A slit foam tube holds the patient's forearm and must be kept shut around it. The tube is 78 mm wide and 91 mm high outside and 125 mm long. One side lies against a steel plate, 3 mm thick and 40 mm high, which reaches from 8 mm below the tube's middle to 32 mm above it.

Design the closure. It may go round tube and plate together, and a 3.2 mm blind rivet through the plate, level with the tube's middle, can hold it from behind. A control box also sits on the plate's back, from 8 mm above the tube's middle upward; its side is 24 mm from the rivet's middle, toward the hand. When the fingers are pushed sideways, toward the palm, the forearm keeps the unit from tipping, so the closure must hold 20 N. It is opened at every session, from above. Indoors, 60 a year.

Going round the plate as well as the tube lets the plate carry the pull; the rivet, which also holds the tube, just keeps the strap from shifting. I use hook and loop tape, 38 mm wide and 1.5 mm thick. The width spreads the pressure, so that the soft foam closes evenly instead of creasing. A 50 mm tape would spread it further, but is too wide for its place: it would reach 25 mm from the rivet, 1 mm into the control box. The 38 mm tape, also a stock width, reaches 19 mm and clears the box by 5 mm.

The strap lies flat on the plate's back, where a 3.3 mm hole takes the rivet, turns round both of the plate's edges and closes on itself over the front and top of the tube. The lap is about 70 mm long. Under 20 N it carries 20 / (70 x 38) = 0.0075 MPa, and there is length to spare for a thicker arm.

The end lies on top, where the helper reaches it, with 14 mm left free to grip. Cutting by laser seals the edges.

CAD program (build123d, mm):

```python
"""Forearm strap. Round the foam tube (cradle) and the steel plate (spine), and closed on itself by hook and loop over the top.

The origin is on the plate's face toward the tube, level with the tube's middle; x points to the plate's back, y up and z along the tube.
"""

import math
from build123d import *

SPINE_T = 3  # galvanised steel, tapped for the control box
LAYER_GAP = 0.05  # between two turns of one strap
RIVET_HOLE = 3.3
SPINE_TOP = 130
SPINE_H = 40
SPINE_Z, FOREARM_Z = SPINE_TOP - SPINE_H / 2, 98
CRADLE_R = 39
CRADLE_FLAT = 13
STRAP_W, STRAP_T, STRAP_SAG, STRAP_TAIL, STRAP_TAIL_ANGLE = 38, 1.5, 3, 14, 8  # the width clears the control box by 5
ON_BASE = (Align.CENTER, Align.CENTER, Align.MIN)


def polar(radius, angle, centre=(0, 0)):
    return centre[0] + radius * math.cos(math.radians(angle)), centre[1] + radius * math.sin(math.radians(angle))


def headings(posts):
    """The direction of each straight of a band laid round posts (x, y, radius); a positive radius turns it left."""
    return [math.degrees(math.atan2(b[1] - a[1], b[0] - a[0]) - math.asin((b[2] - a[2]) / math.dist(a[:2], b[:2]))) for a, b in zip(posts, posts[1:])]


def ribbon(posts, thickness, plane=Plane.XY):
    """The section of a strip whose middle runs round the posts; the first and last, of radius 0, are its ends."""
    ways = headings(posts)
    with BuildSketch(plane) as section:
        with BuildLine():
            ends = []
            for side in (-thickness / 2, thickness / 2):
                runs = [[polar(p[2] + side, way - 90, p) for p in pair] for way, pair in zip(ways, zip(posts, posts[1:]))]
                for run in runs:
                    Line(*run)
                for way, run, following in zip(ways, runs, runs[1:]):
                    TangentArc(run[1], following[0], tangent=polar(1, way))
                ends.append((runs[0][0], runs[-1][1]))
            for across in zip(*ends):
                Line(*across)
        make_face()
    return section.sketch


half, inner, edge = CRADLE_FLAT / 2, CRADLE_R + STRAP_T / 2, (SPINE_T + STRAP_T) / 2
outer = inner + STRAP_T + LAYER_GAP
end = polar(STRAP_TAIL, -STRAP_TAIL_ANGLE, polar(outer, 90 - STRAP_TAIL_ANGLE, (-CRADLE_R, half)))
posts = [(-CRADLE_R - inner, half - 2, 0), (-CRADLE_R, half, -inner), *[(SPINE_T / 2, SPINE_Z - FOREARM_Z + k * SPINE_H / 2, -edge) for k in (1, -1)],
         (-CRADLE_R, -half - STRAP_SAG, -outer), (-CRADLE_R, half, -outer), (*end, 0)]
with BuildPart() as strap:
    extrude(ribbon(posts, STRAP_T), amount=STRAP_W / 2, both=True)
    with Locations(Location((SPINE_T, 0, 0), (0, 90, 0))):
        Cylinder(RIVET_HOLE / 2, STRAP_T, align=ON_BASE, mode=Mode.SUBTRACT)

result = strap.part
```
